A track is tightened by pushing its idler's fork away from a fixed wall. This part does the pushing. Distances run from the wall's face towards the idler.

The wall is 35 mm thick, with a 16.5 mm hole and free room behind it. The fork's yoke is 40 mm thick and tapped M20. Its near face works at 66 mm, and must travel from 36 (track off) to 76 (track worn). An M20 lock nut, 10 mm high, sits on the near side of the yoke. With the fork drawn back, the idler's rim comes to 103 mm.

A spanner gets in from the side, only between 11 and 85 mm. Turning the part backwards must draw the fork back as well.

The push reaches 59 kN at peak torque. Expect mud and water; 120 a year.

The screw turns in place and the yoke travels on it, so it needs a head that bears on the wall. It is turned from 30 mm hexagon bar of C45, and the hexagon stays as that head.

The spanner sees nothing below 11 mm, so the head is 24 mm long and offers 13 mm of flats. Head and lock nut together take 34 mm, which fits under the yoke at 36.

Length is squeezed from both ends. At 98 mm the tip stays 5 mm off the idler when the fork is back, and 22 mm of it is still in the yoke when the track is worn.

A 16 mm pilot passes the wall, and a circlip behind it lets the screw pull as well as push.

The weakest section is the 16.5 mm relief behind the thread: 59,000 / 214 = 276 MPa. Cold-drawn C45 yields at about 400. The head's face presses on the wall with about 130 MPa.

The model, in build123d:

```python
"""Tension screw."""

from build123d import *

WEB_T = 10
THRUST_BAR = (92, 40, 25)
TENSION_HEX = 30
TENSION_HEAD = 24
TENSION_L = 98
TENSION_PILOT = 16
CIRCLIPS = {16: (15.2, 1, 2.2), 40: (37.5, 1.75, 4.4), 55: (52, 2, 5.4), 100: (103.5, 3, -8.4)}  # DIN 471, 472: groove, thickness, width
GROOVE_PLAY = 0.15


def outline(points):
    """The corners of a half section from (diameter, z) or (diameter, z, chamfer), as (radius, z)."""
    corners = [Vector(p[0] / 2, p[1]) for p in points]
    out = []
    for k, (p, here) in enumerate(zip(points, corners)):
        beside = (corners[k - 1], corners[(k + 1) % len(corners)])
        out += [here + (other - here).normalized() * p[2] for other in beside] if len(p) > 2 else [here]
    return [(v.X, v.Y) for v in out]


def half_section(points):
    with BuildSketch(Plane.XZ) as sketch:
        with BuildLine():
            Polyline(outline(points), close=True)
        make_face()
    return sketch.sketch


def circlip_groove(d, low, seat=None):
    """The corners of a circlip's groove, upward from low; seat is the true diameter beside it."""
    groove, t, _ = CIRCLIPS[d]
    return [(seat or d, low), (groove, low), (groove, low + t + GROOVE_PLAY), (seat or d, low + t + GROOVE_PLAY)]


TENSION_GRIP = WEB_T + THRUST_BAR[2]
TENSION_CLIP_Z = -TENSION_GRIP - 0.6 - CIRCLIPS[16][1] - GROOVE_PLAY
TENSION_RELIEF = (16.5, 6)
TENSION_SECTION = [(0, -TENSION_GRIP - 5), (TENSION_PILOT, -TENSION_GRIP - 5, 0.8), *circlip_groove(16, TENSION_CLIP_Z), (TENSION_PILOT, 0), (TENSION_HEX + 5, 0, 3), (TENSION_HEX + 5, TENSION_HEAD, 3),
                   (TENSION_RELIEF[0], TENSION_HEAD), (TENSION_RELIEF[0], TENSION_HEAD + TENSION_RELIEF[1]), (20, TENSION_HEAD + TENSION_RELIEF[1]), (20, TENSION_L, 1.8), (0, TENSION_L)]

with BuildPart() as screw:
    revolve(half_section(TENSION_SECTION), Axis.Z)
    with BuildSketch():
        RegularPolygon(TENSION_HEX / 2, 6, major_radius=False)
    extrude(amount=TENSION_L, both=True, mode=Mode.INTERSECT)

result = screw.part
```
